A hammer mill's front door closes against this frame, which leans 9.5 degrees inward. Measure s up the slope from the top of the base channel on which the frame stands, and x from the chamber's middle.

**Behind it:** end walls at x = ±770 to ±790, and a roof that meets it at s = 1,420. The space between the walls must stay open for changing screens.

**In front:** the door's sponge gasket, 25 mm wide, presses with 45 kPa. Its upright strips lie at x = ±795 to ±820, its level ones at s = 54 to 79 and 1,420 to 1,445.

**Inside:** screen carriages of 49 kg are lowered onto its lower edge at s = 80. Lifted lock arms come to rest against its upper edge at s = 1,405.

**Outside:** the latches' U-bolts pass at x = ±854. On the side away from the motor, the body of the door's solenoid lock stands at x = 849. On the motor's side, the sloping motor deck begins at the wall's outer face; it crosses the frame's plane up to s = 27, and rises on behind it.

Fan suction is about 3 kPa, and the air is dusty. Quantity: 20 a year.

A gasket seals best on one flat face, so the frame is a single piece of 10 mm S235 plate, laser-cut with its window. Four welded strips would save plate but put seams under the sponge.

The window is 1,540 mm wide, flush with the walls' inner faces, and runs from s = 80 to 1,405, where carriages and lock arms need their stops. The sill still carries the whole lower gasket strip, which ends at 79.

The uprights reach x = ±845. That leaves 25 mm of plate on either side of the gasket and 9 mm to the U-bolts, and 4 mm to the solenoid lock. Outside the walls the frame begins at s = 35, clear of the motor deck and 19 mm below the gasket; under that it is only as wide as the housing.

The gasket's load lies 17.5 mm outside the wall: 0.045 x 25 x 17.5 = 20 N·mm for each millimetre of length. In 10 mm plate that bends with 20 x 6 / 10² = 1.2 MPa, so the land stays flat.

The model, in FreeCAD:

```python
"""Front frame."""

import FreeCAD as App
import Part
from FreeCAD import Vector

WALL_X, WALL_T = 790, 20  # outer face
INNER_X = WALL_X - WALL_T
PLATE_T = 10
FRAME_X, FRAME_L, FRAME_EAR, FRAME_SILL, FRAME_HEAD = 845, 1466, 35, 80, 1405  # along the slope


def mirrored(half):
    """A half outline and its mirror image about u = 0."""
    return [*half, *[(-u, v) for u, v in reversed(half)]]


def door_frame_face():
    """Across the mill and up the slope."""
    corners = mirrored([(WALL_X, 0), (WALL_X, FRAME_EAR), (FRAME_X, FRAME_EAR), (FRAME_X, FRAME_L)])
    points = [Vector(u, v, 0) for u, v in corners]
    outline = Part.Face(Part.makePolygon(points + points[:1]))
    opening = Part.makePlane(2 * INNER_X, FRAME_HEAD - FRAME_SILL, Vector(-INNER_X, FRAME_SILL, 0))
    return outline.cut(opening).Faces[0]


result = door_frame_face().extrude(Vector(0, 0, PLATE_T))
Part.show(result)
```
